- Takes the drive from one pinion to another on its own axis, over a fixed tower that stands in the way. 100,000 a year.
- Datum: own axis, heights from the servo's deck, mm.
- Tower: 7.0 across up to 3.6, then 3.4 across up to 5.25.
- Driving pinion: 10 teeth, module 0.3, shift 0.4, 20 degrees, centre distance 9.2, teeth up to 3.35. Reduction 5.
- On the driving pinion's axis: a 15.75 wheel below, top at 1.35; a 6.3 pinion above, from 3.4; a 14.9 wheel from 7.2.
- Driven pinion, fixed for good to this part: 10 teeth, module 0.4, shift 0.4, its end turned down to 4.4 over a length of 1.4, underside at 5.3. It carries the bearing bore.
- 0.135 N m at stall, about 810 rpm, greased.

The teeth have to run low while the driven pinion sits above the tower, so the wheel is a top hat.

Its rim has 50 teeth, 1.0 mm wide, at heights 1.9 to 2.9. That leaves about 0.5 mm to the wheel below and the pinion above. A shift of 0.3 suits the 9.2 mm centre distance.

The drum is 9.6 mm outside and 8.0 inside: 0.5 mm clear of the tower all round, with a 0.8 mm wall. It ends at 6.7, again 0.5 under the wheel above.

The tooth load is only 0.135 / 0.00767 = 18 N, so free-cutting brass is enough. The part is turned from both ends and hobbed. The drum's 1.4 mm top is broached to the pinion's own tooth form, 0.03 mm tight, so the teeth carry the torque and the press only holds. A 0.3 mm countersink on top guides the pinion in.

The part in build123d (millimetres):

```python
"""Second wheel. A top hat: the drum covers the tower. z = 0 is the underside of the rim, 1.9 above the deck."""

import math
from build123d import *

LEAD_IN = 0.3
PRESSURE_ANGLE, BACKLASH = 20, 0.02
WHEEL_2, PINION_2 = (0.3, 50, 0.3), (0.4, 10, 0.4)
WHEEL_2_T = 1.0
STUB_2 = (4.4, 3.3)
STUB_PRESS = 0.03
DRUM_D, DRUM_H = 9.6, 4.8
DRUM_BORE, DRUM_TOP = 8.0, 1.4
UP = (Align.CENTER, Align.CENTER, Align.MIN)
DOWN = (Align.CENTER, Align.CENTER, Align.MAX)


def polar(r, angle):
    return r * math.cos(angle), r * math.sin(angle)


def tip_d(gear):
    module, teeth, shift = gear
    return module * (teeth + 2 + 2 * shift)


def root_d(gear):
    module, teeth, shift = gear
    return module * (teeth - 2.5 + 2 * shift)


def half_tooth(gear, r):
    """Half the angle that an involute tooth fills at radius r."""
    module, teeth, shift = gear
    alpha, pitch_r = math.radians(PRESSURE_ANGLE), module * teeth / 2
    there = math.acos(min(1, pitch_r * math.cos(alpha) / r))
    thickness = module * (math.pi / 2 + 2 * shift * math.tan(alpha)) - BACKLASH
    return thickness / (2 * pitch_r) + math.tan(alpha) - alpha - math.tan(there) + there


def toothed(gear, outer_d=None, inner_d=None, thinner=0.0):
    """A gear's outline with a tooth on +x; between outer_d and inner_d, if they are given."""
    module, teeth, _ = gear
    top, foot = (outer_d or tip_d(gear)) / 2, (inner_d or root_d(gear)) / 2
    start = max(foot, module * teeth / 2 * math.cos(math.radians(PRESSURE_ANGLE)))
    pitch, edges = 2 * math.pi / teeth, []
    for k in range(teeth):
        at = lambda r, side, turn=k: polar(r, turn * pitch + side * (half_tooth(gear, r) - thinner / (2 * r)))
        for side in (-1, 1):
            edges.append(Edge.make_three_point_arc(at(start, side), at((start + top) / 2, side), at(top, side)))
            if start > foot:
                edges.append(Edge.make_line(at(foot, side), at(start, side)))
        edges.append(Edge.make_three_point_arc(at(top, -1), at(top, 0), at(top, 1)))
        edges.append(Edge.make_three_point_arc(at(foot, 1), polar(foot, (k + 0.5) * pitch), at(foot, -1, k + 1)))
    face = Face(Wire(edges))
    return face if face.normal_at().Z > 0 else -face


def stub_hole(gear, stub):
    """The broached hole that takes a pinion's turned-down teeth."""
    return toothed(gear, stub[0] - STUB_PRESS, stub[1], STUB_PRESS)


with BuildPart() as wheel:
    extrude(toothed(WHEEL_2), amount=WHEEL_2_T)
    Cylinder(DRUM_D / 2, DRUM_H, align=UP)
    chamfer(wheel.edges().group_by(Axis.Z)[-1], LEAD_IN)
    Cylinder(DRUM_BORE / 2, DRUM_H - DRUM_TOP, align=UP, mode=Mode.SUBTRACT)
    extrude(stub_hole(PINION_2, STUB_2), amount=DRUM_H, mode=Mode.SUBTRACT)
    with Locations((0, 0, DRUM_H)):
        Cone(0, STUB_2[1] / 2 + LEAD_IN, STUB_2[1] / 2 + LEAD_IN, align=DOWN, mode=Mode.SUBTRACT)

result = wheel.part
```
